We need the gear that takes a small motor's drive to the worm that bends a robot's fingertip.

- Drive: steel pinion, 16 teeth, module 0.3, 20°, profile shift +0.5, face 4.5 mm. The worm must turn 16/30 as fast.
- Centres: 6.9 mm apart. They lie in two housings that are screwed together, so allow for some error.
- Seat: the worm's plain steel end, 3.025 mm across and 3 mm long, against a 4 mm shoulder. The pinion's face runs from 0.2 mm behind that shoulder to 4.3 mm in front.
- Neighbour: another gear, 12.3 mm over its tips, turns 11 mm away in the same plane.
- Load: 60 mN m at the pinion, at peak, both ways. Greased, indoors.
- Quantity: 180 a year.

Thirty teeth of module 0.3 give the ratio. The centre distance is the standard one, 0.3 × 46 / 2 = 6.9 mm, so the pinion's shift of +0.5 has to be matched by −0.5 here. That also brings the outside down to 9.3 mm. Beside the other gear it leaves 11 − 4.65 − 6.15 = 0.2 mm; unshifted teeth would leave 0.05.

The teeth are cut 0.05 mm thin, as play for the joint between the housings.

Phosphor bronze runs well against the steel pinion. The blank is turned and reamed, then hobbed on its bore so that teeth and bore agree. It is 3 mm wide, the full length of its seat. The tooth force is 60 / 2.4 = 25 N, or roughly 25 / (3 × 0.3 × 0.3) = 93 MPa at the root.

A key would not fit a 3 mm shaft, so the 3.00 mm bore is pressed on with 0.025 mm.

The model, in CadQuery:

```python
"""Tip gear."""

import math
import cadquery as cq

TIP_GEAR_TEETH = 30
SPUR_MODULE = 0.3
SPUR_SHIFT = 0.5
KNUCKLE_BACKLASH = 0.05  # the teeth are cut this much thinner, since gear and pinion lie in two housings
TIP_GEAR_WIDTH = 3
BORE_D = 3
LEAD_IN = 0.15


def polar(radius, angle):
    return radius * math.cos(math.radians(angle)), radius * math.sin(math.radians(angle))


def tip_diameter(module, teeth, shift=0):
    return module * (teeth + 2 + 2 * shift)


def toothed(module, teeth, backlash, shift=0):
    """Involute teeth, 20 degrees, the first on the x axis."""
    pitch_r, pressure = module * teeth / 2, math.radians(20)
    base_r, tip_r = pitch_r * math.cos(pressure), tip_diameter(module, teeth, shift) / 2
    radii = (tip_r - 2.25 * module, tip_r - 1.1 * module, tip_r)
    thickness = module * (math.pi / 2 + 2 * shift * math.tan(pressure)) - backlash
    rolls = [math.acos(min(1, base_r / r)) for r in radii]
    halves = [math.degrees(thickness / 2 / pitch_r + math.tan(pressure) - pressure - math.tan(a) + a) for a in rolls]
    profile = cq.Workplane("XY")
    for k in range(teeth):
        up, down = ([polar(r, 360 * k / teeth + way * h) for r, h in zip(radii, halves)] for way in (-1, 1))
        profile = profile.lineTo(*up[0]) if k else profile.moveTo(*up[0])
        profile = profile.threePointArc(up[1], up[2]).lineTo(*down[2]).threePointArc(down[1], down[0])
    return profile.close()


bore_r = BORE_D / 2
bore = (
    cq.Workplane("XZ")
    .polyline([
        (0, 0),
        (bore_r + LEAD_IN, 0),
        (bore_r, LEAD_IN),
        (bore_r, TIP_GEAR_WIDTH - LEAD_IN),
        (bore_r + LEAD_IN, TIP_GEAR_WIDTH),
        (0, TIP_GEAR_WIDTH),
    ])
    .close()
    .revolve(360, (0, 0, 0), (0, 1, 0))
)

result = toothed(SPUR_MODULE, TIP_GEAR_TEETH, KNUCKLE_BACKLASH, -SPUR_SHIFT).extrude(TIP_GEAR_WIDTH).cut(bore)
```
